Each of a machine's two presses has its die on this bed and its crank below. Positions are x/y from the middle of the die, in mm; the bed's front edge lies at y = -165.
- 40 kN presses down over 112 of x. Two crank cheeks, 30x146 at ±75/0, push back from below; M12 at ±75/±56.
- Die shoe 190x200: M10 at ±25/±80, 8 mm dowels at 0/±80.
- Slugs fall through 100x72 into a funnel, M5 at -45/-44 and 45/44.
- Bushes: 48 at ±130/±120, 19 at ±108/±45.5.
- Feed: 20 mm shaft at -70/216, gearbox below on M6, 60 square; posts, M6 at ±198/191 and ±198/241.
- Chopper: M6 at 160/±46, 8 mm dowels at 128/46 and 160/-76. Offcuts drop through 22x47 at 140/-61.5; duct, M6 at 136/-21 and 156/-21. Air tube, 4 mm, at 138/70.
- Outfeed above: M6 at 137.5/0 and 162.5/0.
- Table opening 350x416 about 0/53: M10 at ±192/-120 and ±192/100, dowels ±192/-70.
- 80 a year, unoiled.

Die and crank squeeze this plate between them, so it is solid C45, 420 x 455 x 50 mm. Take only the strip over the cheeks, less the slug hole, as a beam: 20 kN x (75 - 28) mm over (146 - 72) x 50²/6 gives about 30 MPa.

It is sawn from plate and milled, so all seats share one datum. Nickel plating keeps rust off without oil.

Two recesses underneath, 3 mm deep and 146.04 wide, line up the cheeks and with them the crank's bearings. They are 41 mm long for the 30 mm cheeks, which keeps the cutter's 5.5 mm corner radii clear. The press force pushes the cheeks against the bed, so their screws do not carry it. Those screws are sunk 13 mm, because the die shoe lies over them.

The bed overlaps the table opening by 35 mm at each side, where its screws and dowels sit. Two M10 threads in the top take lifting eyes.

The part in FreeCAD (millimetres):

```python
"""Press bed. Its top lies on z = 0, with the origin under the middle of the die, not in the middle of the plate."""

import FreeCAD as App
import Part
from FreeCAD import Vector


def grid(across, along, x=0, y=0):
    """The four corners of a rectangle about (x, y)."""
    return [(x + i * across / 2, y + j * along / 2) for i in (-1, 1) for j in (-1, 1)]


def pair(across, along, x=0, y=0):
    """Two points opposite each other about (x, y)."""
    return [(x - across / 2, y - along / 2), (x + across / 2, y + along / 2)]


PITCH = {3: 0.5, 4: 0.7, 5: 0.8, 6: 1, 8: 1.25, 10: 1.5, 12: 1.75, 16: 2, 24: 3}  # ISO 261 coarse
CLEARANCE = {3: 3.4, 4: 4.5, 5: 5.5, 6: 6.6, 8: 9, 10: 11, 12: 13.5, 16: 17.5}
COUNTERBORE = {3: 6, 4: 7.5, 5: 9.5, 6: 11, 8: 14, 10: 18, 12: 20, 16: 26}
RUNNING = 0.04
SEAT = 0.02  # interference of the seats for the 19 mm bushes
LEAD_IN = 1
EYE_THREAD = 10
BED_T, BED_HALF, BED_Y = 50, 210, (-165, 290)
BED_SCREWS, BED_DOWELS = grid(384, 220, 0, -10), pair(384, 0, 0, -70)
PRESS_POSTS = grid(260, 240)
BUSH_D = 48
BED_EYES = pair(360, 0, 0, 72)
CHEEK_IN = 60
CHEEK_T = 30
CHEEK_W = 146
CHEEK_SCREW_PITCH = 112
CHEEK_OUT = CHEEK_IN + CHEEK_T
WALL_SEAT = (CHEEK_T + 11, CHEEK_W + RUNNING, 3)  # recesses that line up the cheeks
STUB_D = 20
ROD_X, ROD_Y, ROD_D = 108, 45.5, 10
LIFT_RODS = grid(2 * ROD_X, 2 * ROD_Y)
ROD_BUSH = (ROD_D, 19, 55)  # LM10L
BEVEL_AT = (-70, 216)
BEVEL_SCREWS = grid(60, 60)
BAR_POST_X = 198
FEED_SCREW_PITCH = 50
SLUG_HOLE = (100, 72)
FUNNEL_SCREWS = pair(90, 88)
SHOE_SCREWS = grid(50, 160)
SHOE_DOWELS = pair(0, 160)
BEND_SCREWS = pair(25, 0, 0, 150) if False else pair(25, 0, 150)
CHOP_X = 129
CHOP_BLOCK = (120, 168, -88, 60)
TROUGH_W = 22
TROUGH_Y = (-85, 47)
DROP_L = 47
SCRAP_JET_AT = (138, 57.5)
DROP_AT, DROP_HOLE = (CHOP_X + TROUGH_W / 2, TROUGH_Y[0] + DROP_L / 2), (TROUGH_W + 4, DROP_L + 5)
DUCT_FLANGE_SCREWS = pair(20, 0, 146, -21)
CHOP_SCREWS = pair(0, 92, 160)
CHOP_DOWELS = [(128, 46), (160, -76)]
ELBOW_H = 10


def top(z, points):
    """Places on a face that looks up, each a point and the direction out of the face."""
    return [(Vector(x, y, z), Vector(0, 0, 1)) for x, y in points]


def bottom(z, points):
    return [(Vector(x, y, z), Vector(0, 0, -1)) for x, y in points]


def shifted(points, x=0, y=0):
    return [(u + x, v + y) for u, v in points]


def slab(size, z0, z1, r, at=(0, 0)):
    """A rectangle with corners of radius r, extruded from z0 to z1."""
    corner = Vector(at[0] - size[0] / 2, at[1] - size[1] / 2, z0)
    box = Part.makeBox(size[0], size[1], z1 - z0, corner)
    return box.makeFillet(r, [e for e in box.Edges if e.BoundBox.ZLength > 1])


def bore(part, places, d, depth, lead=0):
    part = part.cut([Part.makeCylinder(d / 2, depth, p, out * -1) for p, out in places])
    if lead:
        part = part.cut([Part.makeCone(d / 2 + lead, d / 2, lead, p, out * -1) for p, out in places])
    return part


def ream(part, places, d, depth, lead=0):
    """Holes to H7."""
    return bore(part, places, d, depth, lead)


def sink(part, places, m, depth, head):
    """Clearance holes, counterbored to the depth of head."""
    part = bore(part, places, CLEARANCE[m], depth)
    return bore(part, places, COUNTERBORE[m], head)


def tap(part, places, m, depth):
    """Blind threads, drilled three pitches deeper."""
    part = bore(part, places, m - PITCH[m], depth + 3 * PITCH[m])
    return bore(part, places, m, depth)


def middle(span):
    return (span[0] + span[1]) / 2


def extent(span):
    return span[1] - span[0]


def cheek_screws():
    return grid(CHEEK_IN + CHEEK_OUT, CHEEK_SCREW_PITCH)


def feed_screws(x):
    return pair(0, FEED_SCREW_PITCH, x, BEVEL_AT[1])


bed = slab((2 * BED_HALF, extent(BED_Y)), -BED_T, 0, 8, (0, middle(BED_Y)))
bed = bed.cut(slab(SLUG_HOLE, -BED_T, 0, 11))
for at in pair(CHEEK_IN + CHEEK_OUT, 0):
    bed = bed.cut(slab(WALL_SEAT, -BED_T, WALL_SEAT[2] - BED_T, 5.5, at))
bed = ream(bed, top(0, PRESS_POSTS), BUSH_D, BED_T, LEAD_IN)
bed = ream(bed, top(0, LIFT_RODS), ROD_BUSH[1] - SEAT, BED_T, LEAD_IN)
bed = bore(bed, top(0, [BEVEL_AT]), STUB_D + 4, BED_T)
bed = bed.cut(slab(DROP_HOLE, -BED_T, 0, 11, DROP_AT))
bed = bore(bed, top(0, [(SCRAP_JET_AT[0], CHOP_BLOCK[3] + ELBOW_H)]), 10, BED_T)  # for the scrap jet's tube
bed = sink(bed, top(0, BED_SCREWS), 10, BED_T, 11)
bed = sink(bed, top(0, cheek_screws()), 12, BED_T, 13)
bed = sink(bed, top(0, shifted(BEVEL_SCREWS, *BEVEL_AT)), 6, BED_T, 11)
bed = sink(bed, bottom(-BED_T, BEND_SCREWS), 6, BED_T, 11)
bed = tap(bed, top(0, CHOP_SCREWS) + bottom(-BED_T, DUCT_FLANGE_SCREWS), 6, 18)
bed = ream(bed, top(0, CHOP_DOWELS), 8, 15)
bed = ream(bed, top(0, BED_DOWELS), 8, BED_T)
bed = tap(bed, top(0, SHOE_SCREWS), 10, 20)
bed = ream(bed, top(0, SHOE_DOWELS), 8, 15)
bed = tap(bed, top(0, BED_EYES), EYE_THREAD, 20)
bed = tap(bed, top(0, feed_screws(-BAR_POST_X) + feed_screws(BAR_POST_X)), 6, 14)
bed = tap(bed, bottom(-BED_T, FUNNEL_SCREWS), 5, 15)

result = bed.removeSplitter()
Part.show(result)
```
